This is the first bone of a robot hand's index finger, from knuckle to middle joint. Datum: knuckle axis, x to the fingertip, y to the palm side.
- It turns on a 5.95 mm journal at the knuckle and a 3.95 mm one at x 35.5, between plates 5.4 mm apart. Each journal has a 0.3 mm thrust collar.
- The knuckle folds 85° and the middle joint 75°, both toward the palm. A 2 mm pin ends each travel: one fixed at x −5.6, one on the next link, 4.8 mm beyond the middle joint.
- A 0.6 mm closing cord passes both joints on the palm side, 4.4 mm from the knuckle's axis and 3.6 mm from the middle joint's. An opening cord wraps the backs of both journals.
- A 20 N knock acts 49 mm beyond the middle joint, bending the finger backward.
- Indoor use, 20 a year, no dedicated tooling.

Everything here is a flat outline except the path of the cords, so I cut it from 4.76 mm aluminium sheet by laser, ream the bores and anodise it. Between the plates and beside the collar that leaves 5.4 − 0.3 − 4.76 = 0.34 mm of end play.

The cords must reach the journals, so a 1 mm slit runs up the middle from the back. It stops at a web on the palm side that joins the two cheeks. The closing cord runs under this web, whose ends are rounded to 2 mm so that they don't cut it.

Open notches round both hubs take the stop pins, and their end walls set the travel. They leave 1.3 mm of metal round the knuckle's bore and 1.5 mm round the other. The knock puts 20 × 84.5 / 5.6 = 302 N on the knuckle's pin. Over two cheeks of 1.88 mm that is a pressure of 302 / (2 × 3.76) = 40 MPa under the pin. Bending is worse: on the back of the bore the hub is 7 − 3 = 4 mm deep, and if the thin ring on the palm side carries nothing, it sees 302 × 5.6 × 6 / (3.76 × 4²) = 169 MPa as a straight beam. But it curves tightly, from 3 to 7 mm radius, which raises the stress at the bore 1.37 times, to 231 MPa. The sheet is 6061-T6, which yields near 275 MPa, so it holds, with a sixth to spare.

CAD program (CadQuery, mm):

```python
"""Index first link. Both tendons lie in a slit from the back; the closing one runs under the web that is left on the palm side."""

import math
import cadquery as cq

PLATE_T = 4.76
PIN_D = 2
LEAD_IN = 0.3
KNUCKLE_TRAVEL = 85
FIRST, MIDDLE_TRAVEL = 35.5, 75  # link length; its stops halt it short of the thumb, however that is set
ROOT_R = 7
LINK_R = 6
LINK_CHIN = 7
PIVOT_D = 4
KNUCKLE_D = 6
SLIT, WEB_R, WEB_FROM, WEB_TO = 1, 2, (6.5, 7.3), (-6, 6)  # saw slit for the tendons; the round ends of the web that it leaves, from each pivot
KNUCKLE_STOP, MIDDLE_STOP, PIN_ROOM = (5.6, 180), (4.8, 0), 1.3  # stop pins: radius and angle about the joint; their notches' radius


def polar(r, angle, about=(0, 0)):
    return about[0] + r * math.cos(math.radians(angle)), about[1] + r * math.sin(math.radians(angle))


def tangent(a, b):
    """Heading of the line that leaves circle a for circle b, with both on its left."""
    lean = max(-1, min(1, round((a[2] - b[2]) / math.dist(a[:2], b[:2]), 12)))
    return math.atan2(b[1] - a[1], b[0] - a[0]) + math.asin(lean)


def belt(*wheels):
    """An outline of tangents and arcs, anticlockwise round circles (x, y, r). A negative r is a hollow, 0 a corner."""
    headings = [tangent(a, b) for a, b in zip(wheels, wheels[1:] + wheels[:1])]

    def rim(wheel, heading):
        return wheel[0] + wheel[2] * math.sin(heading), wheel[1] - wheel[2] * math.cos(heading)

    outline = cq.Workplane("XY").moveTo(*rim(wheels[0], headings[-1]))
    for k, wheel in enumerate(wheels):
        come, go = headings[k - 1], headings[k]
        turn = (go - come) % math.tau if wheel[2] > 0 else -((come - go) % math.tau)
        start, end, onward = rim(wheel, come), rim(wheel, go), rim(wheels[(k + 1) % len(wheels)], go)
        if math.dist(start, end) > 1e-5:
            outline = outline.threePointArc(rim(wheel, come + turn / 2), end)
        if math.dist(end, onward) > 1e-5:
            outline = outline.lineTo(*onward)
    return outline.close()


def stop_notch(centre, pin, travel):
    """The way of a stop pin round a hub, open to the rim; its walls end the joint's travel."""
    r, spare = pin[0], math.degrees((PIN_ROOM - PIN_D / 2 - 0.02) / pin[0])
    start, end = min(pin[1], pin[1] + travel) + spare, max(pin[1], pin[1] + travel) - spare
    return belt(*[(*polar(reach, angle, centre), PIN_ROOM) for reach, angle in ((r, start), (3 * r, start), (3 * r, end), (r, end))], (*centre, PIN_ROOM - r))


head, chin = (FIRST, 0), 1
web = belt((*WEB_FROM, WEB_R), (FIRST + WEB_TO[0], WEB_TO[1], WEB_R)).extrude(PLATE_T / 2, both=True)
slit = cq.Workplane("XY").rect(3 * FIRST, 4 * ROOT_R).extrude(SLIT / 2, both=True).cut(web)

link = (
    belt((0, 0, ROOT_R), (*head, LINK_R), (FIRST - LINK_CHIN, ROOT_R - chin, chin))
    .extrude(PLATE_T / 2, both=True)
    .cut(stop_notch((0, 0), KNUCKLE_STOP, -KNUCKLE_TRAVEL).extrude(PLATE_T, both=True))
    .cut(stop_notch(head, MIDDLE_STOP, MIDDLE_TRAVEL).extrude(PLATE_T, both=True))
)
link = (
    link.faces(">Z")
    .workplane(origin=(0, 0, 0))
    .cskHole(KNUCKLE_D, KNUCKLE_D + 2 * LEAD_IN, 90)
    .pushPoints([head])
    .cskHole(PIVOT_D, PIVOT_D + 2 * LEAD_IN, 90)
)

result = link.cut(slit)
```
